Under a laser cutting table, a low cart catches slag and small parts; this piece is its tray, without the two end plates that close it and carry the wheels, 705 mm to each side of its middle. With the floor under the tray's middle as datum, two chutes above open between 285 and 605 mm to each side along the tray, and up to 320 mm either way across it, with their plate's underside 168 mm up. Guide strips stand 350 mm either way across. The cart rolls out lengthwise, under the machine's side band, whose lower edge is 165 mm up. The end plates are 656 mm wide, and their outer faces lie 640 mm from the middle. A full load is about 200 kg, partly hot, and the cart rolls over an uneven concrete floor. The works needs 600 trays a year.

Height is scarce, so the tray fills what there is: it is 134 mm deep, with its underside 25 mm off the floor and its rim 9 mm below the chutes. On the way out the rim passes 6 mm below the side band. A bump under the wheels can use that up, so the machine's levelling feet must be set from the highest spot of floor that the wheels cross.

One sheet of 2 mm DC01, laser cut and folded four times, makes floor, walls and lips without a seam that could leak slag. It is 1280 mm long and 660 mm wide, which covers both chutes and takes the end plates between its walls. The 15 mm lips stiffen the top edges, and leave 5 mm to each guide strip. They only turn the sharp cut edge outward, where a hand can still meet it, so it must be deburred and rounded to about 0.5 mm.

Carried at the wheels, the loaded tray bends under 980 N x (705 - 320) mm = 380 N m, about 13 MPa at the lips. The flat floor will belly under a full load; whether 25 mm is enough for that is to be tested.

The model, in build123d:

```python
"""Drawer: the tray of a cart that catches slag and small parts under two chutes.

The origin lies in the middle of the tray's underside, 25 mm above the floor on which the cart stands; x runs along the tray, z up.
"""

from build123d import *

SKIN = 2  # thickness of the sheet, and its inside bend radius
DRAWER = (1280, 660, 134)
DRAWER_LIP = 15
UP = (0, 0, 1)
RIGHT = (1, 0, 0)
BACK = (0, 1, 0)


def around(middle, size):
    return middle - size / 2, middle + size / 2


def outline(corners):
    """A sketch through corners (u, v), or (u, v, radius) where they are rounded."""
    with BuildSketch() as sketch:
        Polygon(*[c[:2] for c in corners], align=None)
        for radius in {c[2] for c in corners if len(c) > 2}:
            fillet([sketch.vertices().sort_by_distance((*c[:2], 0))[0] for c in corners if c[2:] == (radius,)], radius)
    return sketch.sketch


def folded(corners, t=SKIN, radius=None):
    """The section of a folded sheet. The metal lies left of the line through corners; a third number is that bend's inside radius."""
    points = [Vector(*c[:2]) for c in corners]
    ways = [(b - a).normalized() for a, b in zip(points, points[1:])]
    lefts = [Vector(-w.Y, w.X) for w in ways]
    near, far = [tuple(corners[0])], [tuple(points[0] + lefts[0] * t)[:2]]
    for k in range(1, len(points) - 1):
        inside = corners[k][2] if len(corners[k]) > 2 else radius or t
        turns_left = ways[k - 1].cross(ways[k]).Z > 0
        behind = points[k] + (lefts[k - 1] + lefts[k]) * (t / (1 + lefts[k - 1].dot(lefts[k])))
        near.append((*corners[k][:2], inside + t * turns_left))
        far.append((behind.X, behind.Y, inside + t * (not turns_left)))
    return outline([*near, tuple(corners[-1]), tuple(points[-1] + lefts[-1] * t)[:2], *far[::-1]])


def prism(sketch, axis, span, mode=Mode.ADD):
    """Extrudes a sketch of (y, z), (x, z) or (x, y) along the third axis."""
    plane, way = {"x": (Plane.YZ, RIGHT), "y": (Plane.XZ, BACK), "z": (Plane.XY, UP)}[axis]
    return extrude(Pos(Vector(way) * min(span)) * (plane.location * sketch), abs(span[1] - span[0]), dir=way, mode=mode)


length, width, depth = DRAWER
with BuildPart() as part:
    half = width / 2
    prism(folded([(-half - DRAWER_LIP, depth - SKIN), (-half, depth - SKIN), (-half, 0), (half, 0), (half, depth - SKIN), (half + DRAWER_LIP, depth - SKIN)]), "x", around(0, length))

result = part.part
```
